- Anchors the lower eye of a linear actuator that lifts a crawler's arm.
- Datum: the floor of a narrow well, on the centre of a 12 mm hole; x to the rear, z up.
- The well is 42 mm wide inside. Its floor, a seal and the hull's sheet are 12 mm thick together. Two M5 × 20 countersunk screws come up through them at x ±11.5.
- Actuator eye: 18 mm wide, 9 mm radius, for an 8 mm pin at z 19. The flat underside of its gearbox lies 20 mm from the pin and is wider than the eye.
- The actuator swings from 6 to 48 degrees forward of upright.
- It pushes or pulls with up to 820 N.
- The pin's end screws have heads 2.75 mm high.
- Wash water runs through the well. 400 a year.

The eye needs a fork, and the gearbox swings close over it. A block 34 mm square that ends 9 mm above the pin has its top corners 19.2 mm from the pin. The gearbox's underside is 20 mm away, so it clears them at every angle.

The slot is 18.8 mm wide, which leaves arms of 7.6 mm. At 820 N the pin presses on them with 820 / (2 × 7.6 × 8) = 7 MPa, so 6061 will do, anodised for the wet. At 34 mm across, the pin's screw heads still clear the well's walls by about 1 mm.

The base is 9 mm thick: 1 mm under the eye, and enough for the 8 mm that the M5 screws reach in. They sit fore and aft, in the plane of the force, where they best resist tilting. A 12 mm spigot, 3 mm long, takes the side thrust.

It is milled from both sides, and the pin holes are reamed in line.

CAD program (CadQuery, mm):

```python
"""Foot. The fork of the actuator's lower eye; it stands on the well's floor, z = 0, and is screwed from under the hull."""

import cadquery as cq

LEAD = 0.5  # lead-in chamfer of bores, spigots and shaft ends
RUN = 0.04  # comes off a shaft or spigot that slides into its bore
HULL_BOTTOM = 15
HULL_TOP = 91
SHELL_T = 4
FLOOR_Z = HULL_BOTTOM + SHELL_T
GASKET_GAP = 2
PIN_D = 8
FOOT_Z = 46
EYE_W = 18
END_PLAY = 0.4
FOOT_W = 34
FOOT_TOP = 9
FOOT_BASE_T = 9
FOOT_R = 2
FOOT_SPIGOT_D = 12
FOOT_SPIGOT = 3
FOOT_SCREW_XS = (-11.5, 11.5)
WELL_FLOOR_T = 6
WELL_H = HULL_TOP - FLOOR_Z - GASKET_GAP
WELL_DEPTH = WELL_H - WELL_FLOOR_T
FOOT_DROP = FOOT_Z - HULL_TOP + WELL_DEPTH

pilot, height = FOOT_SPIGOT_D - RUN, FOOT_DROP + FOOT_TOP

spigot = cq.Workplane("XY").circle(pilot / 2).extrude(-FOOT_SPIGOT).faces("<Z").edges().chamfer(LEAD)
gap = cq.Workplane("XY", origin=(0, 0, FOOT_BASE_T)).box(
    FOOT_W, EYE_W + 2 * END_PLAY, height, centered=(True, True, False)
)
screw_holes = (
    cq.Workplane("XY")
    .pushPoints([(x, 0) for x in FOOT_SCREW_XS])
    .circle(2.5)  # M5
    .extrude(height)
)
pin_hole = cq.Workplane("XZ", origin=(0, 0, FOOT_DROP)).circle(PIN_D / 2).extrude(FOOT_W, both=True)

foot = (
    cq.Workplane("XY")
    .rect(FOOT_W, FOOT_W)
    .extrude(height)
    .edges("|Z")
    .fillet(FOOT_R)
    .union(spigot)
    .cut(gap)
    .cut(screw_holes)
    .cut(pin_hole)
)

result = foot
```
